- Keeps an encoder's body from turning, while the body rides on a motor shaft that moves a little.
- Datum: the face of the motor's bracket, z = 0, on the shaft's axis.
- Bracket: four M3 threads at x = ±40, y = ±9, inside a rim 92 across.
- Encoder: its front face is at z = 8, with M3 threads at x = 0, y = ±15.5.
- A turning hub and its circlip, 21 across, reach forward from the encoder to z = 5.
- The shaft's tail moves up to 0.07 mm sideways in any direction, and about 0.15 mm along the axis as the motor warms.
- Side force on the encoder's small bearings: under 100 N.
- Rotation must be held stiffly; the encoder resolves 22 bits.
- 10,000 a year.

It has to be stiff in one direction, about the axis, and give in the others. A single piece of 0.3 mm hard 301 strip, blanked and bent, does this without joints that could slip.

Two legs 25 wide rise from the feet to a 64 x 70 plate. They bend easily along x, but not edgewise along y. For y the plate has a 28 x 41 window, crossed by two bars 1.8 wide that carry the encoder's screws in 6.5 mm eyes. The bars bend up and down. When the encoder tries to turn, they are pulled and pushed lengthwise, where they are stiff. Thin plate and bars also give along the axis.

I estimate a side force just under 60 N at 0.07 mm, still to be measured.

The window also passes the hub: the eyes stay 12.2 from the axis, 1.7 clear of the circlip. Inside bends are R1.2, four times the strip's thickness.

The model, in FreeCAD:

```python
"""Flexure. Stiff only about the axis: the legs give along x and the bars along y, so the encoder follows the shaft's tail. Its feet stand on z = 0."""

import math

import FreeCAD as App
import Part
from FreeCAD import Vector

BRACKET_Z1 = 152
CLEAR = {3: 3.4, 4: 4.5, 5: 5.5, 6: 6.6}
ENCODER_Z = 160
FLEX_T, FLEX_R, FLEX_W, FLEX_PLATE, FLEX_PLATE_R = 0.3, 1.2, 25, (64, 70), 18
FLEX_WINDOW, FLEX_WINDOW_R, FLEX_BAR_W, FLEX_EYE_D = (28, 41), 0.8, 1.8, 6.5
FLEX_LEG_X, FLEX_FOOT_X, FLEX_FOOT_Y, FLEX_END_X, FLEX_SCREW_Y = 35.5, 40, 9, 43.5, 15.5
FLEX_FEET = [(x * FLEX_FOOT_X, y * FLEX_FOOT_Y) for x in (1, -1) for y in (1, -1)]
FLEX_H = ENCODER_Z - BRACKET_Z1


def profile(*corners):
    """A closed face in the XZ plane; a third number rounds that corner, which must be square."""
    points = [Vector(c[0], 0, c[1]) for c in corners]
    bends = []
    for i, corner in enumerate(corners):
        p = points[i]
        radius = corner[2] if len(corner) == 3 else 0
        u = (points[i - 1] - p).normalize() * radius
        v = (points[(i + 1) % len(points)] - p).normalize() * radius
        bends.append((p + u, p + (u + v) * (1 - math.sqrt(0.5)), p + v, radius))
    edges = []
    for i, (start, middle, end, radius) in enumerate(bends):
        edges.append(Part.LineSegment(bends[i - 1][2], start).toShape())
        if radius:
            edges.append(Part.Arc(start, middle, end).toShape())
    return Part.Face(Part.Wire(edges))


def upright_edges(shape):
    return [e for e in shape.Edges if e.BoundBox.ZLength > 0.1]


def centred_box(length, width, height, y=0, z=0):
    return Part.makeBox(length, width, height, Vector(-length / 2, y - width / 2, z))


def flexure_window(height):
    """Two slender bars cross it, each with an eye for one of the encoder's screws."""
    bars = []
    for y in (FLEX_SCREW_Y, -FLEX_SCREW_Y):
        bars.append(centred_box(FLEX_PLATE[0], FLEX_BAR_W, height, y))
        bars.append(Part.makeCylinder(FLEX_EYE_D / 2, height, Vector(0, y, 0)))
    openings = centred_box(*FLEX_WINDOW, height).cut(bars).removeSplitter()
    return [s.makeFillet(FLEX_WINDOW_R, upright_edges(s)) for s in openings.Solids]


t, r, x, h = FLEX_T, FLEX_R, FLEX_LEG_X, FLEX_H
leg = profile((0, h), (0, h - t), (x - t, h - t, r), (x - t, 0, r + t), (FLEX_END_X, 0), (FLEX_END_X, t), (x, t, r), (x, h, r + t))
leg.translate(Vector(0, -FLEX_W / 2, 0))
leg = leg.extrude(Vector(0, FLEX_W, 0))
leg = leg.makeFillet(2, [e for e in upright_edges(leg) if e.CenterOfMass.x > FLEX_END_X - 0.01])

plate = centred_box(*FLEX_PLATE, t, z=h - t)
plate = plate.makeFillet(FLEX_PLATE_R, upright_edges(plate))

part = plate.fuse([leg, leg.mirror(Vector(0, 0, 0), Vector(1, 0, 0))]).removeSplitter()
part = part.cut(flexure_window(h))
screws = FLEX_FEET + [(0, FLEX_SCREW_Y), (0, -FLEX_SCREW_Y)]
part = part.cut([Part.makeCylinder(CLEAR[3] / 2, h + 2, Vector(px, py, -1)) for px, py in screws])

result = part
Part.show(result)
```
